Over a chip conveyor's head sprockets goes a housing, open below, that also carries half the gearmotor. From the discharge end and the casing's underside, it meets the 451 mm wide, 200 mm high casing at 440 mm; a 25 mm head shaft, 69.6 mm high, slides in from the end with sprockets and outboard bearings already on it, and is set anywhere from 169.5 to 219.5 mm; belt knuckles reach 113.9 mm and carry clumps of 65 mm; rubber skirts hang beside the outlet from 22 to 222 mm. Screwed covers shut the end and the shaft's openings, and two M12 lifting eyes at 386 mm, 27.5 mm inside the walls, hoist the 160 kg conveyor together with two at the tail. Two motor studs rise from a 156 × 40 × 8 mm bar under the top, 42 mm inside the left wall, and at 120 N m on the shaft the drive chain (64.8 mm radius, 1.85 kN) levers them up with 1.85 × 51/65 = 1.45 kN; we build 200 a year.

The shaft arrives as a finished assembly, so each side has a 40 mm slot that is open toward the discharge end. The slot's round end is centred at 219.5 mm, which leaves the shaft 7.5 mm at its rearmost setting.

Top and sides are one piece of 3 mm S235, laser-cut and folded to a U. The top's inner face is 197 mm high. That leaves 83 mm over the knuckles and 75 mm under the motor's bar, enough for 65 mm clumps.

The motor's lift is the hardest load on the top while the conveyor runs. Spread at 45° from the bar to the wall, it bends 156 + 2 × 42 = 240 mm of sheet: 1,450 × 42/(240 × 3²/6) = 169 MPa, against 235. Hoisting is harder: the conveyor may hang from two of its four eyes, with 785 N on each. Spread likewise from an eye's 18 mm nut, an upright pull gives 785 × 27.5/((18 + 2 × 27.5) × 3²/6) = 197 MPa at rest. A load taken up with a jerk counts double, and 394 MPa would bend the top: the sheet alone is too weak here. Under each eye, a 100 × 40 × 6 mm bar must be welded lengthwise between top and nut. Then even the doubled pull gives 1,570 × 27.5/((100 + 2 × 27.5) × 3²/6) = 186 MPa.

Between 22 and 222 mm the sides reach 16 mm below the underside, as lips for the skirts' screws. Elsewhere they end level with the casing.

CAD program (CadQuery, mm):

```python
"""Hood. Top and sides of the head. Origin: middle of the casing's underside, at the discharge end; y runs toward the tail."""

import math
import cadquery as cq

CLEAR = {4: 4.5, 5: 5.5, 6: 6.6, 8: 9, 10: 11, 12: 13.5}  # clearance holes
SINK = {4: 8.96, 5: 11.2}  # countersinks for ISO 10642
SIDES = (-1, 1)
WIDTH = 451
FRAME_H = 127
COVER_H = 200
WALL = 3
LIGHT = 1.5
SIDE_X = WIDTH / 2
HOOD_Y0, HOOD_Y1 = 2 * LIGHT, 440
TAIL_R = FRAME_H / 2
HEAD_EYE = (195, 386)
END_SCREWS = ((11, 28), (11, 180))
SLOT_W = 40  # the head shaft's slot
TAKE_UP = (-25, 25)  # that shaft's travel from a new belt's setting: forward 1.3% of the centres, back so far that a worn belt can lose a pair of links
SLOT_SCREWS = ((40, 120), (98, 120))
SLOT_SCREW_HOLE = 5
SKIRT_Y = (22, 222)
SKIRT_LIP = 16
SKIRT_SCREW_YS = (34, 122, 210)
SKIRT_SCREWS = [(y, -SKIRT_LIP / 2) for y in SKIRT_SCREW_YS]
PITCH = 38.1
TEETH = 6
HEAD_R = PITCH / 2 / math.sin(math.pi / TEETH)
TURN_R = 32  # the axles' path round the tail rings
LOWER_Z = TAIL_R - TURN_R
HEAD_Y, HEAD_Z = 194.5, LOWER_Z + HEAD_R
STUD_XS = (-245.5, -180.5)
STUD_SPAN = 120


def bent(width, height, radius):
    """A block over the hood's length, with its top edges rounded."""
    return (
        cq.Workplane("XY", origin=(0, HOOD_Y0, -SKIRT_LIP))
        .box(width, HOOD_Y1 - HOOD_Y0, height, centered=(True, False, False))
        .edges("|Y and >Z")
        .fillet(radius)
    )


# The sheet is bent on an inside radius of one thickness
height = COVER_H + SKIRT_LIP
part = bent(WIDTH, height, 2 * WALL).cut(bent(WIDTH - 2 * WALL, height - WALL, WALL))

slot_end = HEAD_Y + TAKE_UP[1]
openings = (
    cq.Workplane("YZ")
    .moveTo(0, -SKIRT_LIP)
    .rect(SKIRT_Y[0], SKIRT_LIP, centered=False)
    .moveTo(SKIRT_Y[1], -SKIRT_LIP)
    .rect(HOOD_Y1 - SKIRT_Y[1], SKIRT_LIP, centered=False)
    .moveTo(slot_end / 2, HEAD_Z)
    .slot2D(slot_end + SLOT_W, SLOT_W)
    .extrude(SIDE_X, both=True)
)
screws = (
    cq.Workplane("YZ")
    .pushPoints([*END_SCREWS, *SKIRT_SCREWS])
    .circle(CLEAR[5] / 2)
    .extrude(SIDE_X, both=True)
)
part = part.cut(openings).cut(screws)

for side in SIDES:
    outside = cq.Plane(origin=(side * SIDE_X, 0, 0), xDir=(0, side, 0), normal=(side, 0, 0))
    part = (
        part.copyWorkplane(cq.Workplane(outside))
        .pushPoints([(side * y, z) for y, z in SLOT_SCREWS])
        .cskHole(SLOT_SCREW_HOLE, SINK[4], 90, depth=WALL)
    )

top = cq.Workplane("XY", origin=(0, 0, COVER_H))
part = (
    part.copyWorkplane(top)
    .pushPoints([(side * HEAD_EYE[0], HEAD_EYE[1]) for side in SIDES])
    .hole(CLEAR[12], WALL)
    .copyWorkplane(top)
    .pushPoints([(STUD_XS[1], HEAD_Y + side * STUD_SPAN / 2) for side in SIDES])
    .hole(CLEAR[8], WALL)
)

result = part
```
